This is the bottom deck of a six-armed drone hub. It ties the arm roots together; legs and a cargo box hang from it. Datum: hub axis, x along the skids, arms at 30° and every 60°.

- Arm blocks: end at radius 224, 60 wide. M4 at radius 214, ±24 across; clamping draws these feet up to 0.5 inwards. Tenons 4 thick, 2.3 deep, at radius 204–208, 12–21.7 each side.
- Inner rings: M4 at radius 143, ±24.
- Side strips: tabs 16 × 1.5 at distance 191, ±42, facing 0° and every 60°.
- Posts: M3 at radius 80, same angles; M4 at (±82, ±107).
- Legs: M3 at x ±67.5 and ±96.5, y ±127 and ±155.
- Box tabs, 16 × 1.5: (±45 and ±114, ±114.25); (129.25, 0 and ±80).
- Power board: M3 at (±22.5, ±37.5), leads down both sides.
- In-plane pull: 3.4 kN per arm.
- 150 yearly, low cost, no tooling.

Everything here is a flat pattern of holes, so the plate is routed and drilled from pressed carbon/epoxy sheet, which is bought flat and needs no mould. Its fibres lie at 0, 90 and ±45°, so that it is strong towards every arm.

It is 2.5 mm thick, so the 2.3 mm tenons stay below its face. The outline is a hexagon, 391 mm across the flats, with a 60 mm wide end at each arm. That leaves over 3 mm outside the side strips' slots. Around the tenon slots about 39 mm of width remains, and 3,400 N / (39 × 2.5) gives 35 MPa. That is the mean: at the slots' round ends it is about three times as much, some 105 MPa. Phenolic laminate is cheaper, but it breaks at 50 to 100 MPa and could tear at an arm in flight; the carbon/epoxy sheet withstands 450 MPa, about four times that peak, and is worth its higher price here. The tenons' bearing pressure needs a load test.

The outer M4 holes are slots, 5 × 4.5 mm, lengthened towards the arm's centreline. The screws can then follow the blocks' feet as they are clamped. Tab slots are 1.7 mm wide, 0.2 over the panels, which leaves room for epoxy or for sliding in.

Two 24 × 64 mm openings beside the power board pass the leads. Carbon conducts, so the board needs insulating spacers and the openings an edging where leads touch them; aluminium parts that lie against the plate must be anodised, or they corrode. Two 34 × 56 mm windows save weight.

The model, in build123d:

```python
"""Lower plate."""

from math import cos, radians, sin, sqrt
from build123d import *

CLEAR = {2: 2.4, 3: 3.4, 4: 4.5}
SLIT = 1.5
LEG_X = 82
LEG_Y = 140
SOCKET_SCREWS = [(x, y) for x in (-14.5, 14.5) for y in (-15, 13)]
ARMS = [30 + 60 * k for k in range(6)]
PLATE_T = 2.5  # pressed carbon/epoxy sheet, 450 MPa: phenolic laminate could tear at the tenons' slots
HUB_R = 224
HUB_FLAT = 195.5
CLAMP_W = 60
CLAMP_T = 20
FOOT_IN = 12
CLAMP_SCREW_Y = 24
FOOT_SHIFT = 0.5  # a pinched clamp draws its lower feet towards the slit, and slots let their screws follow
TENON_T, TENON_W, TENON_H, TENON_BLEND, TENON_PLAY = 4, 6, PLATE_T - 0.2, 4.2, 0.15  # they hand the arm's moment to the plates
TENON_OUT = FOOT_IN + TENON_W + sqrt(TENON_BLEND**2 - (TENON_BLEND - TENON_H) ** 2)
SADDLE_R = 143
PANEL_T = 1.5
TAB_L = 16
TAB_BLEND = 1.2
SLOT_PLAY = 0.2
STRIP_R = 191
STRIP_TABS = (-42, 42)
HUB_POST_R = 80
CABLE_WAYS, CABLE_WAY = [(-50, 0), (50, 0)], (24, 64)
BOARD_HOLES = [(x, y) for x in (-22.5, 22.5) for y in (-37.5, 37.5)]  # for the buyer's power board
WINDOW_R, WINDOW = 150, (34, 56)  # lightening windows of the lower plate
BOX_X = 130
BOX_Y = 115
BOX_POST_Y = 107
BOX_POSTS = [(x, y) for x in (-LEG_X, LEG_X) for y in (-BOX_POST_Y, BOX_POST_Y)]
WALL_TABS, SIDE_TABS = (-114, -45, 45, 114), (-80, 0, 80)


def turned(point, angle, about=(0, 0)):
    """A point of a sketch, turned anticlockwise."""
    x, y, a = point[0] - about[0], point[1] - about[1], radians(angle)
    return about[0] + x * cos(a) - y * sin(a), about[1] + x * sin(a) + y * cos(a)


def tab_slots(places):
    """Slots for the panels' tabs, at (x, y, angle)."""
    with Locations(*[Location((x, y), angle) for x, y, angle in places]):
        SlotCenterToCenter(TAB_L + 2 * TAB_BLEND, PANEL_T + SLOT_PLAY, mode=Mode.SUBTRACT)


def screw_holes(points, d):
    with Locations(*points):
        Circle(CLEAR[d] / 2, mode=Mode.SUBTRACT)


def tab_row(distance, tabs, angles):
    return [(*turned((distance, t), a), a + 90) for a in angles for t in tabs]


STRIP_ANGLES = [a - 30 for a in ARMS]
STRIP_SLOTS = tab_row(STRIP_R, STRIP_TABS, STRIP_ANGLES)
BOX_SLOTS = tab_row(BOX_Y - PANEL_T / 2, WALL_TABS, (90, 270)) + tab_row(BOX_X - PANEL_T / 2, SIDE_TABS, (0,))
CLAMP_SCREWS = [turned((r, y), a) for a in ARMS for r in (HUB_R - CLAMP_T / 2, SADDLE_R) for y in (-CLAMP_SCREW_Y, CLAMP_SCREW_Y)]
FOOT_SLOTS = [Location(turned((HUB_R - CLAMP_T / 2, side * (CLAMP_SCREW_Y - FOOT_SHIFT / 2)), a), a + 90) for a in ARMS for side in (-1, 1)]
HUB_POSTS = [turned((HUB_POST_R, 0), a) for a in STRIP_ANGLES]
LEGS = [(x, turn) for turn in (0, 180) for x in (-LEG_X, LEG_X)]  # each as a front leg, turned about the hub
LEG_SCREWS = [turned((x + dx, dy - LEG_Y), turn) for x, turn in LEGS for dx, dy in SOCKET_SCREWS]


def hub_plate_sketch():
    with BuildSketch() as plate:
        RegularPolygon(HUB_FLAT, 6, major_radius=False, rotation=ARMS[0])
        with PolarLocations(HUB_R - CLAMP_T, 6, ARMS[0]):
            Rectangle(2 * CLAMP_T, CLAMP_W)
        with PolarLocations(HUB_R + CLAMP_T / 2, 6, ARMS[0]):
            Rectangle(CLAMP_T, CLAMP_W, mode=Mode.SUBTRACT)
        fillet(plate.vertices(), 3.5)
        tab_slots(STRIP_SLOTS)
        with Locations(*[Location(turned((HUB_R - CLAMP_T + TENON_T / 2, side * (FOOT_IN + TENON_OUT) / 2), a), a + 90) for a in ARMS for side in (-1, 1)]):
            SlotCenterToCenter(TENON_OUT - FOOT_IN + SLIT / 2, TENON_T + TENON_PLAY, mode=Mode.SUBTRACT)
        screw_holes(CLAMP_SCREWS, 4)
        screw_holes(HUB_POSTS, 3)
    return plate.sketch


with BuildPart() as plate:
    with BuildSketch():
        add(hub_plate_sketch())
        with Locations(*FOOT_SLOTS):
            SlotCenterToCenter(FOOT_SHIFT, CLEAR[4], mode=Mode.SUBTRACT)
        tab_slots(BOX_SLOTS)
        screw_holes(BOX_POSTS, 4)
        screw_holes(LEG_SCREWS + BOARD_HOLES, 3)
        with Locations(*CABLE_WAYS):
            RectangleRounded(*CABLE_WAY, 8, mode=Mode.SUBTRACT)
        with PolarLocations(WINDOW_R + 8, 2):
            RectangleRounded(*WINDOW, 8, mode=Mode.SUBTRACT)
    extrude(amount=PLATE_T)

result = plate.part
```
